Twenty-four network cables leave the back of a patch panel, and their weight must not hang on the jacks. Design the support they are tied to. From the panel's face (x, rearward), middle (y) and lower edge (z), in mm:

- Cables: 6 thick, pitch 18.3, leaving at z 21.5; each tied singly with a 2.5 tie, behind x 70.
- Load: 20 N, spread evenly, hanging over the rear edge; nothing may sag below z 0.
- Jack bodies: to x 45, down to z 5.5.
- Steel frame, 441 wide: back of face at x 1.5, free up to z 13.5; lower flange's top at z 1.5, ending at x 7.7.
- A plate at x 8 to 9.2 can be notched up to z 4, clear of its screws.
- Screws at y ±67.5 and ±202.5, z 6.3, need a straight way from behind for a 4 mm driver.
- Depth limit: x 120. Yearly need: 50,000.

I make the support as one stamped piece: a slotted strip on three arms, welded to the frame and powder coated.

The middle arm may take 5/8 of the load, 12.5 N. At the lip's outer edge, 95.2 mm from the flange's edge, that is 1,190 N mm. In S235, 10 x 2 mm, it gives 178 MPa, under the 235 MPa yield; 1.5 mm sheet would reach 317 MPa. All 20 N on one end arm would bend it, so it suits spread weight only.

The arms lie on the flange, 1.5 mm above the lower edge, which leaves room to sag. Their front tabs rise to z 10.5, with space for a weld below the jacks. Behind the jacks the arms climb 9 mm, so the lip's lowest edge, at z 8.8, clears the driver at z 8.3.

Two 3.5 x 16 mm slots per cable leave a 6.5 mm land. The lip stiffens the strip and rounds the edge under the cables. Cutting one piece scraps nearly four fifths of the blank, but no arm needs joining to the strip.

CAD program (FreeCAD, mm):

```python
"""Cable bar. A slotted strip with a turned-down lip, on three stepped arms that end in upright weld tabs."""

from math import atan2, copysign, cos, hypot, radians, sin, tan

import FreeCAD as App
import Part
from FreeCAD import Vector

T = 1.5
BAR_T, BAR_R = 2, 1.6  # the cable bar is a gauge heavier, for the load on its arms
CORNER_R = 1  # corners of the punched outlines
BODY = 441  # all behind the ears passes between posts 450 apart
PORTS, PITCH = 24, 18.3
ARM_W = 10
TAB_Z = 10.5  # each arm ends in a tab on the back of the face, its weld below the sill
ARM_Z = T + BAR_T / 2
STEP_X, STEP_H, STEP_ANGLE = 52.5, 9, 37
BAR_X, LIP_X = 78.5, 100  # front edge and rear fold
LIP_L, LIP_ANGLE = 3, 40
TIE_X, TIE_L, TIE_W, TIE_PAIR = 89, 16, 3.5, 10  # two slots a port, for ties 2.5 wide
BAR_Z = ARM_Z + STEP_H
FIELD_W = (BODY - 3 * ARM_W) / 2  # open between two arms
FIELD_Y = (FIELD_W + ARM_W) / 2
PORT_Y = [(i - (PORTS - 1) / 2) * PITCH for i in range(PORTS)]
TIE_Y = [y + side * TIE_PAIR / 2 for y in PORT_Y for side in (-1, 1)]
BAR_LINE = [
    (T + BAR_T / 2, TAB_Z),
    (T + BAR_T / 2, ARM_Z),
    (STEP_X, ARM_Z),
    (STEP_X + STEP_H / tan(radians(STEP_ANGLE)), BAR_Z),
    (LIP_X, BAR_Z),
    (LIP_X + LIP_L * cos(radians(LIP_ANGLE)), BAR_Z - LIP_L * sin(radians(LIP_ANGLE))),
]


def folded_section(corners, thickness, radius):
    """Sheet about a middle line, bent at each corner."""
    half = thickness / 2
    headings = [atan2(z1 - z0, x1 - x0) for (x0, z0), (x1, z1) in zip(corners, corners[1:])]
    corners = [Vector(x, 0, z) for x, z in corners]

    def beside(point, heading, distance):
        """Point at a distance to the left of a heading."""
        return point + Vector(-distance * sin(heading), 0, distance * cos(heading))

    def bends(offset):
        """Start, middle and end of each bend's arc, on one side of the sheet."""
        arcs = []
        for corner, a, b in zip(corners[1:-1], headings, headings[1:]):
            middle = (a + b) / 2
            r = copysign(radius + half, b - a)
            center = beside(corner, middle, r / cos((b - a) / 2))
            arcs.append([beside(center, h, offset - r) for h in (a, middle, b)])
        return arcs

    first = beside(corners[0], headings[0], half)
    section = []
    point = first
    for start, middle, end in bends(half):
        section += [Part.LineSegment(point, start), Part.Arc(start, middle, end)]
        point = end
    for corner in (
        beside(corners[-1], headings[-1], half),
        beside(corners[-1], headings[-1], -half),
    ):
        section.append(Part.LineSegment(point, corner))
        point = corner
    for start, middle, end in reversed(bends(-half)):
        section += [Part.LineSegment(point, end), Part.Arc(end, middle, start)]
        point = start
    last = beside(corners[0], headings[0], -half)
    section += [Part.LineSegment(point, last), Part.LineSegment(last, first)]
    return Part.Face(Part.Wire([curve.toShape() for curve in section]))


def slot(length, width, height):
    """Upright round-ended slot along X, centred on the origin."""
    r = width / 2
    x = length / 2 - r
    outline = [
        Part.LineSegment(Vector(-x, -r, 0), Vector(x, -r, 0)),
        Part.Arc(Vector(x, -r, 0), Vector(x + r, 0, 0), Vector(x, r, 0)),
        Part.LineSegment(Vector(x, r, 0), Vector(-x, r, 0)),
        Part.Arc(Vector(-x, r, 0), Vector(-x - r, 0, 0), Vector(-x, -r, 0)),
    ]
    wire = Part.Wire([curve.toShape() for curve in outline])
    return Part.Face(wire).extrude(Vector(0, 0, height))


section = folded_section(BAR_LINE, BAR_T, BAR_R)
bar = section.translated(Vector(0, -BODY / 2, 0)).extrude(Vector(0, BODY, 0))

# Open fields between the arms, and tie slots
fields = []
for y in (-FIELD_Y, FIELD_Y):
    field = Part.makeBox(BAR_X, FIELD_W, BAR_Z + BAR_T, Vector(0, y - FIELD_W / 2, 0))
    field_corners = [
        e for e in field.Edges if e.BoundBox.XMin > BAR_X - 0.1 and e.BoundBox.YLength < 0.1
    ]
    fields.append(field.makeFillet(CORNER_R, field_corners))
tie_slot = slot(TIE_L, TIE_W, BAR_Z + BAR_T)
slots = [tie_slot.translated(Vector(TIE_X, y, 0)) for y in TIE_Y]
bar = bar.cut(fields).cut(slots)

# Tab and lip corners cross the sheet at the two ends of its middle line
end_corners = [
    e
    for e in bar.Edges
    for x, z in (BAR_LINE[0], BAR_LINE[-1])
    if hypot(e.CenterOfMass.x - x, e.CenterOfMass.z - z) < 0.01
]
bar = bar.makeFillet(CORNER_R, end_corners)

result = bar
Part.show(result)
```
